- The link between shoulder and elbow of a welding robot, carried on one side only.
- Datum: shoulder axis in the robot's middle plane; x to the right, y back, z up the arm.
- Shoulder drive: output 120 mm across, face at x = –56, twelve M10 threads on 90 mm.
- Elbow drive: parallel axis at z = 615, output 90 mm across, face at x = –51, nine M8 threads on 66 mm.
- The turret's side is at x = –50, the elbow housing's at x = –45; the arm must pass both.
- A 28 mm cable harness must climb from shoulder to elbow, shielded from spatter; a 22 mm conduit runs beside it.
- The shoulder's stop is a 28 mm buffer at y = 57, z = –99 with the arm upright, reaching from x = –56 to –76; the arm swings 140° forward and 80° back. The arm carries the elbow's 16 mm stop pin at y = –34, z = 526.
- A 6 mm gauge pin sets each joint's zero: the turret has its hole at y = 89, z = 66, the elbow at y = 64, z = 669.
- Peak torques: 1,500 N m at the shoulder, 610 N m at the elbow.
- 1,000 a year.

The link must be stiff in a narrow space beside the turret, and hollow for the harness. Ductile iron is over twice as stiff as aluminium in the same section. Sand casting with cores forms the closed box in one piece.

The walls are 7 mm. Near mid-length the section is about 65 × 92 mm; about 1,050 N m there gives some 25 MPa in bending. Two windows, 48 × 84 mm, let the harness in and out of the outer face. They lie on the middle line, where they cost little bending strength; their effect in twist needs a test.

Each hub has a 4 mm deep pilot and an 18 mm web for the drive's screws. The heads lie in wells open to the outside. The shoulder hub's face passes the turret by 2 mm. Side lugs meet the shoulder's buffer, and a thick boss holds the elbow's pin 25 mm deep. Drafted outer faces and 3 mm of stock suit the casting, which is machined from both sides.

The part in CadQuery (millimetres):

```python
"""Lower arm."""

import math
import cadquery as cq

ARM_LENGTH = 615
DRAFT, STOCK = 1.5, 3
LEAD_IN = 0.5
PITCH = {4: 0.7, 6: 1.0, 8: 1.25}
ZERO_PIN = 6  # each joint stands at its zero when a gauge pin goes into the zeroing holes or notches of both its links
CLEAR = {8: 9, 10: 11}
SHOULDER_HALF = 50
ARM_HUB_R, ARM_HEAD_R, ARM_WALL = 96, 73, 7
ARM_ROWS = [(-ARM_HUB_R, -100, -58, -96, 96), (45, -103, -58, -87, 87), (135, -122, -61, -64, 64),
            (225, -135, -69, -51, 51), (313, -140, -75, -46, 46), (400, -139, -76, -45, 45),
            (485, -130, -73, -49, 49), (570, -111, -66, -65, 65), (ARM_LENGTH + ARM_HEAD_R, -106, -62, -73, 73)]
ARM_WINDOWS, ARM_WINDOW_W, ARM_WINDOW_H = (128, 498), 48, 84
HUB_GAP = 2
HUB_PILOT = 4
CONDUIT_Z = (196, 436)
CONDUIT_SEAT_X = -143
HARNESS_SEAT_X = -123
ELBOW_HALF = 45
J2_REDUCER = dict(flange=183, output=120, out_circle=90, out_screws=12, out_screw=10)  # size 60N
J3_REDUCER = dict(flange=133, output=90, out_circle=66, out_screws=9, out_screw=8)  # size 25N
ELBOW_BUFFER = dict(pin=16, sunk=25)  # a polyurethane sleeve on a solid pin that is sunk in the casting


def polar(r, angle, centre=(0, 0)):
    return centre[0] + r * math.cos(math.radians(angle)), centre[1] + r * math.sin(math.radians(angle))


def ring(d, count, start=0.0, centre=(0, 0)):
    """The points of a bolt circle."""
    return [polar(d / 2, start + 360 * k / count, centre) for k in range(count)]


def section(z, x0, x1, y0, y1, n, slope):
    """The outline across Z at z: x0 to x1 wide at y = 0, y0 to y1 long, n full, with draft."""
    x, half, edges = (x0 + x1) / 2, (x1 - x0) / 2, []
    for high in (y1, y0):
        lean = min(slope * abs(high), 0.6 * half)
        turns = [k * math.pi / 400 for k in range(401)]
        rise = [abs(math.sin(t)) ** (2 / n) if 0 < k < 400 else 0 for k, t in enumerate(turns)]
        fine = [cq.Vector(x + (half - lean * r) * math.copysign(abs(math.cos(t)) ** (2 / n), math.cos(t)), high * r, z)
                for t, r in zip(turns, rise)]
        run = [0]
        for a, b in zip(fine, fine[1:]):
            run.append(run[-1] + (b - a).Length)
        points = [fine[0]]
        for k in range(1, 12):
            s = run[-1] * k / 12
            i = sum(length <= s for length in run) - 1
            points.append(fine[i] + (fine[i + 1] - fine[i]) * ((s - run[i]) / (run[i + 1] - run[i])))
        points.append(fine[-1])
        ways = [cq.Vector(-lean, way * high, 0).normalized() * (run[-1] / 12) for way in (1, -1)]
        edges.append(cq.Edge.makeSpline(points, tangents=ways, parameters=list(range(13)), scale=False))
    return cq.Wire.assembleEdges(edges)


def barrel_end(row, depth):
    """Rows that close an end as a barrel about X."""
    z, x0, x1, y0, y1 = row
    return [(z + depth * (1 - math.sqrt(1 - f * f)), x0, x1, y0 * f, y1 * f)
            for f in (0.12, 0.2, 0.3, 0.4, 0.5, 0.6, 0.7, 0.8, 0.87, 0.93, 0.97, 0.99, 1)]


def even(rows):
    """Rows at even steps, on curves that pass through the given ones and never overshoot them."""
    steps = [math.hypot(b[0] - a[0], max(abs(v - u) for u, v in zip(a[1:], b[1:]))) for a, b in zip(rows, rows[1:])]
    rates = [[(v - u) / h for u, v in zip(a, b)] for a, b, h in zip(rows, rows[1:], steps)]
    slopes = [rates[0], *([2 * p * q / (p + q) if p * q > 0 else 0 for p, q in zip(a, b)] for a, b in zip(rates, rates[1:])), rates[-1]]
    out, count = [], min(max(round(sum(steps) / 15), 12), 40)
    for i in range(count):
        s, k = i * sum(steps) / (count - 1), 0
        while k < len(steps) - 1 and s > steps[k]:
            s, k = s - steps[k], k + 1
        t, h = s / steps[k], steps[k]
        out.append([(1 + 2 * t) * (1 - t) ** 2 * a + t * (1 - t) ** 2 * h * p + t * t * (3 - 2 * t) * b + t * t * (t - 1) * h * q
                    for a, b, p, q in zip(rows[k], rows[k + 1], slopes[k], slopes[k + 1])])
    return out


def flowing(rows, n):
    """A smooth solid along Z through rows (z, x0, x1, y0, y1)."""
    slope = math.tan(math.radians(DRAFT))
    return cq.Workplane(obj=cq.Solid.makeLoft([section(*r, n, slope) for r in even(rows)]))


def rod(x, points, d, length):
    """Cylinders along X from points (y, z) at x."""
    return cq.Workplane("YZ", origin=(x, 0, 0)).pushPoints(points).circle(d / 2).extrude(length)


def lug(x, z, w, h, height):
    """A drafted lug raised from y = 0 towards +Y, its far edge rounded."""
    return (
        cq.Workplane("ZX", origin=(x, 0, z))
        .sketch().rect(h, w).vertices().fillet(7).finalize()
        .extrude(height, taper=DRAFT)
        .faces(">Y").edges().fillet(3)
    )


def turned(x, way, points, side):
    """A half section (depth, r) revolved about X and sunk at points (y, z) from x; way is 1 towards +X, -1 towards -X."""
    tool = (
        cq.Workplane("XY")
        .polyline([(way * depth, r) for depth, r in side]).close()
        .revolve(360, (0, 0, 0), (1, 0, 0))
        .val()
    )
    return cq.Compound.makeCompound([tool.translate(cq.Vector(x, *p)) for p in points])


def tapped(x, way, points, d, depth):
    """Threaded holes, with the drilled hole under the thread."""
    drill, end = round(d - PITCH[d] + 0.01, 1), depth + 3 * PITCH[d]
    return turned(x, way, points, [(0, 0), (0, d / 2), (depth, d / 2), (depth, drill / 2), (end, drill / 2), (end + 0.18 * drill, 0)])


def reamed(x, way, points, d, depth, tip=0.18, past=1):
    """Reamed holes, with the drilled hole under the fit."""
    drill, end = d - 0.2, depth + past
    return turned(x, way, points, [(0, 0), (0, d / 2), (depth, d / 2), (depth, drill / 2), (end, drill / 2), (end + tip * drill, 0)])


J3_AT = (0, ARM_LENGTH)
J2_OUTPUT_X, J3_OUTPUT_X = -SHOULDER_HALF - HUB_GAP - HUB_PILOT, -ELBOW_HALF - HUB_GAP - HUB_PILOT
J3_BUFFER = polar(95, 249, J3_AT)
J3_BUFFER_X = -66
J2_ZERO = (89, 66)
J3_ZERO = polar(84, 40, J3_AT)
HUB_RING = 46
ARM_EARTH, ARM_EARTH_X = (0, 148), -76
CONDUITS = [(0, z) for z in CONDUIT_Z]

SHOULDER_HUB = dict(unit=J2_REDUCER, at=(0, 0), output_x=J2_OUTPUT_X, web_x=J2_OUTPUT_X - 18, cap_x=-97, cap_d=132)
ELBOW_HUB = dict(unit=J3_REDUCER, at=J3_AT, output_x=J3_OUTPUT_X, web_x=J3_OUTPUT_X - 18, cap_x=-103, cap_d=104)


def arm_skin():
    skin = flowing(barrel_end(ARM_ROWS[0], ARM_HUB_R) + ARM_ROWS[1:-1] + barrel_end(ARM_ROWS[-1], -ARM_HEAD_R)[::-1], 6)
    for hub, r in ((SHOULDER_HUB, ARM_HUB_R - 5), (ELBOW_HUB, ARM_HEAD_R - 4)):
        skin = skin.union(rod(-82, [hub["at"]], 2 * r, 82 + hub["output_x"] + HUB_PILOT + STOCK))
    skin = skin.union(lug(-70, 66, 20, 24, 99).mirror("XZ", union=True))  # the J2 stop lugs
    height = STOCK - 126 - CONDUIT_SEAT_X
    for z in CONDUIT_Z:
        skin = skin.union(cq.Workplane(obj=cq.Solid.makeCone(
            9 + height * math.tan(math.radians(12)), 9, height, cq.Vector(-126, 0, z), cq.Vector(-1, 0, 0))))

    # the buffer's pad: a band round two circles
    middle = (0, J3_BUFFER[1])
    turn = math.degrees(math.acos((14 - 15) / (middle[0] - J3_BUFFER[0])))
    buffer_pad = (
        cq.Workplane("YZ", origin=(-78, 0, 0))
        .moveTo(*polar(14, -turn, J3_BUFFER))
        .lineTo(*polar(15, -turn, middle))
        .threePointArc(polar(15, 0, middle), polar(15, turn, middle))
        .lineTo(*polar(14, turn, J3_BUFFER))
        .threePointArc(polar(14, 180, J3_BUFFER), polar(14, -turn, J3_BUFFER))
        .close()
        .extrude(78 + J3_BUFFER_X + STOCK, taper=DRAFT)
    )
    return skin.union(buffer_pad).union(lug(-73, J3_ZERO[1], 18, 22, J3_ZERO[0] + 9))


def arm_room():
    """The harness runs inside the arm, in by one window and out by the other."""
    rows = [(100, -113, -60, -68, 68), *ARM_ROWS[2:-2], (534, -118, -74, -52, 52)]
    room = flowing([(z, x0 + ARM_WALL, x1 - ARM_WALL, y0 + ARM_WALL, y1 - ARM_WALL) for z, x0, x1, y0, y1 in rows], 5)
    room = room.cut(rod(J3_BUFFER_X, [J3_BUFFER], 30, -35)).cut(rod(ARM_EARTH_X - STOCK, [ARM_EARTH], 18, 16))
    windows = (
        cq.Workplane("YZ", origin=(-92, 0, 0))
        .pushPoints([(0, z) for z in ARM_WINDOWS])
        .slot2D(ARM_WINDOW_H, ARM_WINDOW_W, 90)
        .extrude(-66)
    )
    room = room.union(windows)
    room = room.union(rod(-95, CONDUITS, 38, 50))  # core prints, and the way to the harness's clamps
    return room.cut(rod(HARNESS_SEAT_X, CONDUITS, 18, -20))


def hub_cuts(unit, at, output_x, web_x, cap_x, cap_d):
    face, well, r = output_x + HUB_PILOT, cap_d - 20, unit["output"] / 2
    return [
        # face
        rod(face, [at], unit["flange"] + 9, 7),
        # pilot
        turned(face, -1, [at], [(0, 0), (0, r + LEAD_IN), (LEAD_IN, r), (HUB_PILOT, r), (HUB_PILOT, 0)]),
        # gland
        rod(output_x, [at], HUB_RING + 4, -1.5),
        # screws
        rod(output_x, ring(unit["out_circle"], unit["out_screws"], 0, at), CLEAR[unit["out_screw"]], -22),
        # relief
        turned(face + 2 * STOCK, -1, [at], [(0, 0), (0, 10), (HUB_PILOT + 2 * STOCK + 4.5, 10), (HUB_PILOT + 2 * STOCK + 10.5, 0)]),
        # grease outlet
        tapped(web_x, 1, [at], 8, 16),
        # cap rebate
        rod(cap_x, [at], cap_d + 1, -20),
        # screw well
        rod(cap_x, [at], well, web_x - cap_x),
        # cap screws
        tapped(cap_x, 1, ring(cap_d - 10, 4, 45, at), 4, 8),
    ]


ARM_CUTS = [
    *hub_cuts(**SHOULDER_HUB),
    *hub_cuts(**ELBOW_HUB),
    # buffer seat
    cq.Workplane("YZ", origin=(J3_BUFFER_X, J3_BUFFER[0] / 2, J3_BUFFER[1])).rect(68, 33).extrude(5),
    # stop pin hole
    reamed(J3_BUFFER_X, -1, [J3_BUFFER], ELBOW_BUFFER["pin"], ELBOW_BUFFER["sunk"], tip=0.3, past=0.5),
    # zeroing holes
    reamed(-61, -1, [J2_ZERO, J3_ZERO], ZERO_PIN, 22),
    # earth seat and screw
    rod(ARM_EARTH_X, [ARM_EARTH], 24, -5),
    tapped(ARM_EARTH_X, 1, [ARM_EARTH], 4, 8),
    # clamp seats and threads
    rod(CONDUIT_SEAT_X, CONDUITS, 24, -5),
    tapped(CONDUIT_SEAT_X, 1, CONDUITS, 6, 23),
]

arm = arm_skin().cut(arm_room())
for hub in (SHOULDER_HUB, ELBOW_HUB):
    # The cored wells for the heads of the hubs' screws.
    arm = arm.cut(rod(hub["web_x"] - STOCK, [hub["at"]], hub["cap_d"] - 20 - 2 * STOCK, -50))
for tool in ARM_CUTS:
    arm = arm.cut(tool, clean=False)

result = arm
```
